This is the near upright of a mast's moving middle stage; 150 a year. Heights count from its foot, depths from the mast's front face, widths inwards from its outer face.

- Inside run the next stage's rollers, 119.6 mm diameter and 33 mm wide. That stage's side face is at width 60, and its bronze pad reaches width 20.2. The top roller's centre reaches height 2,748; total height is limited to 3,150.
- Two roller studs with 24.8 mm spigots are welded in from outside at depth 87.5, heights 56 and 500.
- A foot plate (M8) and a top cap (M10) are screwed to the ends at depths 10 and 150, width 30.
- A 10 mm cross-tie lies on the rear face at width 12: M10 at heights 48, 77 and 106, and 12 × 28 mm grooved pins at 20 and 134.

Rollers press with 35 kN; bending is 15 kN m.

The rail guides one set of rollers and carries another. An S355 mast channel, sawn to 2,815 mm, offers the tracks as rolled. It is 160 mm wide, 55 mm deep and 20 mm thick, leaving 120 mm between flanges for a 119.6 mm roller. At 172 cm³, 15 kN m gives about 87 MPa.

The 25 mm stud holes go through the web near its middle, where they cost almost no bending strength.

The end threads lie in the middle of the flanges' thickness: M8, 18 mm deep, at the foot and M10, 24 mm deep, at the top. The tie's threads and pin holes enter the rear face in line with the web. There they find solid metal behind them and stay out of the roller's track. The pin holes are 20 mm deep for 18 mm of pin.

Welding the studs can pull the rail, so the other holes are drilled and tapped afterwards in a jig.

The model, in build123d:

```python
"""Near middle rail. Z = 0 is its foot and Y = 0 its outer face, with Y inwards; X = 0 lies 80 behind the mast's front face, with X forwards. Heights among the constants, such as STAGE_ROLLERS, count from the floor, 100 below the foot."""

import math
from functools import cache
from build123d import *

SIDES = (-1, 1)  # near, far
CUT = Mode.SUBTRACT
UP = (0, 0, 1)
FORE = (1, 0, 0)
FAR = (0, 1, 0)
PITCH = {3: 0.5, 4: 0.7, 5: 0.8, 6: 1, 8: 1.25, 10: 1.5, 12: 1.75, 16: 2, 18: 1.5, 20: 2.5, 22: 1.5}  # M18 and M22 are fine threads
RAIL_H, RAIL_WALL, RAIL_GAP = 55, 20, 5
REACH_BASE_Z = 50
REACH_BASE_T = 20
MAST_Z = REACH_BASE_Z + REACH_BASE_T
TRUNNION_AT = (683, 873)
MAST_FRONT, MAST_HALF, RAIL_W, FOOT_T, RAIL_TOP = 773, 395, (175, 160, 145), (15, 15, 30), (2930, 2915, 2900)
RAIL_Y = [MAST_HALF - k * (RAIL_H + RAIL_GAP) for k in range(4)]
RAIL_X = [MAST_FRONT - w / 2 for w in RAIL_W]
RAIL_Z = [MAST_Z + sum(FOOT_T[:k + 1]) for k in range(3)]
STAGE_ROLLERS = [None, (156, 600), (165, 578)]  # as far apart as the strokes allow
STUD_HOLE = 25
RAIL_SCREW_INSET = 30
RAIL_NIPPLE_AT = (672, 2893)
LOWER_TIE_T = 10
LOWER_TIE_Y, LOWER_TIE_DOWELS, LOWER_TIE_SCREWS, TIE_DOWEL = 323, (120, 234), (148, 177, 206), (12, 28)  # in line with the rails' webs, clear of the rollers' track; the dowels carry the joint's moment, and are grooved so that they cannot work out
CLAMP_Z = 2426
BEACON_AT, TURN_LAMP_AT, MAST_STOP_AT = (657, 2493), (690, 1878), (682, 1445)
MAST_STOP_SCREWS = [(-17, 58), (17, 58), (0, -58)]


def tan(a):
    return math.tan(math.radians(a))


def span(x0, y0, x1, y1, r=0, mode=Mode.ADD):
    with Locations(((x0 + x1) / 2, (y0 + y1) / 2)):
        RectangleRounded(abs(x1 - x0), abs(y1 - y0), r, mode=mode) if r else Rectangle(abs(x1 - x0), abs(y1 - y0), mode=mode)


def moved(points, by):
    return [(p[0] + by[0], p[1] + by[1]) for p in points]


def rod(d, z0, z1, *points, mode=Mode.ADD):
    add([Solid.make_cylinder(d / 2, z1 - z0, Plane((*p, z0))) for p in points or [(0, 0)]], mode=mode)


def turned(*profile, mode=Mode.ADD):
    """A body of revolution about Z through (diameter, z); a third number is a chamfer."""
    corners, points = [Vector(p[0] / 2, 0, p[1]) for p in profile], []
    for k, p in enumerate(profile):
        ways = (corners[k - 1], corners[(k + 1) % len(corners)])
        points += [corners[k] + (w - corners[k]).normalized() * p[2] for w in ways] if len(p) > 2 else [corners[k]]
    add(Solid.revolve(Face(Wire.make_polygon(points)), 360, Axis.Z), mode=mode)


def drilled(d, depth):
    """A blind hole down from each location, ending in the drill's point."""
    turned((0, 0), (d, 0), (d, -depth), (0, -depth - d / 2 / tan(59)), mode=CUT)


def tapped(d, depth):
    """A blind thread down from each location, drilled three pitches deeper."""
    drilled(round(d - PITCH[d], 1), depth + 3 * PITCH[d])
    rod(d, -depth, 0, mode=CUT)


def pierce(d, way, *points, depth=40, mode=CUT):
    """Holes through sheet, along a way, about each point."""
    add([Solid.make_cylinder(d / 2, depth, Plane(Vector(p) - Vector(way) * (depth / 2), z_dir=way)) for p in points], mode=mode)


def at(point, z_dir=UP, x_dir=None):
    return Location(Plane(point, x_dir=x_dir, z_dir=z_dir))


def over(places, points, z=0):
    """A pattern on each of the places."""
    return [place * Pos(*p, z) for place in places for p in points]


FLIP = Rot(180, 0, 0)


def channel(width, length):
    """Hot-rolled mast profile, with flanges as thick as its web"""
    with BuildSketch() as s:
        span(-width / 2, 0, width / 2, RAIL_H)
        span(RAIL_WALL - width / 2, RAIL_WALL, width / 2 - RAIL_WALL, RAIL_H, mode=CUT)
    extrude(s.sketch, amount=length)


CLAMP_SCREW_Y = 373
RAIL_END_SCREWS = [[(u * (w - RAIL_WALL) / 2, RAIL_SCREW_INSET) for u in SIDES] for w in RAIL_W]
MIDDLE_FOOT_SCREWS = [(RAIL_X[1] + x, s * (RAIL_Y[1] - y)) for s in SIDES for x, y in RAIL_END_SCREWS[1]]
BEACON_FOOT, TURN_LAMP_FOOT = [(-28, 20), (28, 20)], [(-12, -30), (12, -30)]


def mast_rail(stage, side):
    """A rail with its web on Y = 0. The far rail stands turned by half a turn."""
    def web(d, *points):
        pierce(d, FAR, *((-side * (x - RAIL_X[stage]), RAIL_WALL / 2, z - RAIL_Z[stage]) for x, z in points))
    channel(RAIL_W[stage], RAIL_TOP[stage] - RAIL_Z[stage])
    if stage == 1:
        with Locations(*(Pos(x - RAIL_X[1], RAIL_Y[1] - y) * FLIP for x, y in MIDDLE_FOOT_SCREWS[2:])):
            tapped(8, 18)
        back_face = at((side * RAIL_W[1] / 2, RAIL_Y[1] - LOWER_TIE_Y, -RAIL_Z[1]), (side, 0, 0), UP)
        with Locations(*(back_face * Pos(z, 0) for z in LOWER_TIE_SCREWS)):
            tapped(10, 23)
        with Locations(*(back_face * Pos(z, 0) for z in LOWER_TIE_DOWELS)):
            drilled(TIE_DOWEL[0], TIE_DOWEL[1] - LOWER_TIE_T + 2)
    if stage:
        web(STUD_HOLE, *((RAIL_X[stage - 1], z) for z in STAGE_ROLLERS[stage]))
        with Locations(*over([Pos()], RAIL_END_SCREWS[stage], RAIL_TOP[stage] - RAIL_Z[stage])):
            tapped(10, 24)
    else:
        web(12, TRUNNION_AT)
        web(6, *moved(BEACON_FOOT, BEACON_AT), *moved(TURN_LAMP_FOOT, TURN_LAMP_AT), *moved(MAST_STOP_SCREWS, MAST_STOP_AT), RAIL_NIPPLE_AT)
        pierce(8, FORE, *((side * (RAIL_W[0] - RAIL_WALL) / 2, MAST_HALF - CLAMP_SCREW_Y, CLAMP_Z + 17 * s - RAIL_Z[0]) for s in SIDES), depth=RAIL_WALL)


@cache
def make_near_middle_rail():
    with BuildPart() as p:
        mast_rail(1, -1)
    return p.part


result = make_near_middle_rail()
```
